A battery cell tester stands on a welded frame. This rail runs from front to rear and ties the frame together at three heights.

- It fits between two upright faces 663.8 mm apart. They belong to 38.1 mm square tubes, and the rail is to lie flush with them.
- Steel pads, 40 x 40 mm, are welded to its side and carry the machine's bed or its cabinets.
- Worst load: 400 N at mid-length, from the bed and all that stands on it.
- Both ends are welded shut all round. The finished frame is painted as one.
- Indoor use, 10 to 30 °C.
- 70 a year.

The rail has to be flush with 38.1 mm tube, so it is cut from the same section: S235 square tube with a 2 mm wall. One saw stop gives the 663.8 mm length, and square ends are all that the weld needs.

Taken as pinned at its ends, the rail sees 400 x 664 / 4 = 66 N m. The section modulus is about 3200 mm³, so the stress is 21 MPa. It sags about 0.2 mm. The 2 mm wall is therefore ample for strength.

Welding closes both ends, and the air inside would blow through the last of the seam. A 4.5 mm vent, 50 mm from one end, lets it out. It goes through one wall only and is turned downwards in the frame.

The part in FreeCAD (millimetres):

```python
"""Stand side rail, drawn on end: z runs along it, and its -y face is turned down in the frame."""

import FreeCAD as App
import Part
from FreeCAD import Vector

BACK = Vector(0, 1, 0)
DEPTH = 740
TUBE, TUBE_WALL, TUBE_RADIUS, VENT = 38.1, 2, 3, 4.5

length = DEPTH - 2 * TUBE


def rounded_bar(size, radius):
    """A square bar along z, centred on the axis, with its long edges rounded."""
    bar = Part.makeBox(size, size, length, Vector(-size / 2, -size / 2, 0))
    long_edges = [e for e in bar.Edges if abs(e.CenterOfMass.z - length / 2) < 0.01]
    return bar.makeFillet(radius, long_edges)


tube = rounded_bar(TUBE, TUBE_RADIUS).cut(rounded_bar(TUBE - 2 * TUBE_WALL, TUBE_RADIUS - TUBE_WALL))
vent = Part.makeCylinder(VENT / 2, 3 * TUBE_WALL, Vector(0, -TUBE / 2 - TUBE_WALL, 50), BACK)

result = tube.cut(vent)
Part.show(result)
```
